Two plastic arms carry a brush roller across each end of a pool robot. A tie above the roller has to hold the arms at their distance, so that a knock on one arm doesn't squeeze the roller's bearings.

What is given:
- The arms' inner faces are 628 mm apart. Each has a 4.3 mm hole in a 3 mm wall for an M4 screw from outside.
- The roller's axis lies 47.4 mm from the line of these holes. Its bristles reach 37 mm from that axis and must not rub on the tie.
- Worst load: 390 N inward along the tie, when the robot turns on the spot at full drive torque and the end of one arm meets a post.
- Permanently in chlorinated water, hit by floating debris.
- 5,000 a year, exchangeable with one key.

This is a slender strut, so buckling sets its diameter. With pinned ends, a steel rod of 6 mm over 628 mm buckles at about 307 N, below the 390 N load. At 8 mm the figure is π² x 193,000 x 201 / 628² = 970 N, about two and a half times the load.

There is room for it: 47.4 - 37 - 4 leaves 6.4 mm between rod and bristles.

Stainless 316 stands the chlorinated water and gives the stiffness that a plastic rod of this size would lack. Bright bar already has the right diameter and surface, so the rod is only sawn to 628 mm, drilled and tapped M4 at both ends, 10 mm deep, and passivated. The square ends seat on the arms' inner faces, so the length of the rod sets their distance and the screws only clamp.

The model, in CadQuery:

```python
"""Tie rod."""

import cadquery as cq

ARM_X = 329
ARM_IN = 15
TIE_D = 8

TIE_END = ARM_X - ARM_IN
d, depth, thread, thread_depth = 3.3, 14, 4, 10

bar = cq.Workplane("XY").circle(TIE_D / 2).extrude(TIE_END, both=True)

drill = (
    cq.Workplane("XZ", origin=(0, 0, -TIE_END))
    .polyline([
        (0, -3),
        (thread / 2, -3),
        (thread / 2, thread_depth),
        (d / 2, thread_depth),
        (d / 2, depth),
        (0, depth + 0.3 * d),
    ])
    .close()
    .revolve(360, (0, 0, 0), (0, 1, 0))
)

result = bar.cut(drill).cut(drill.mirror("XY"))
```
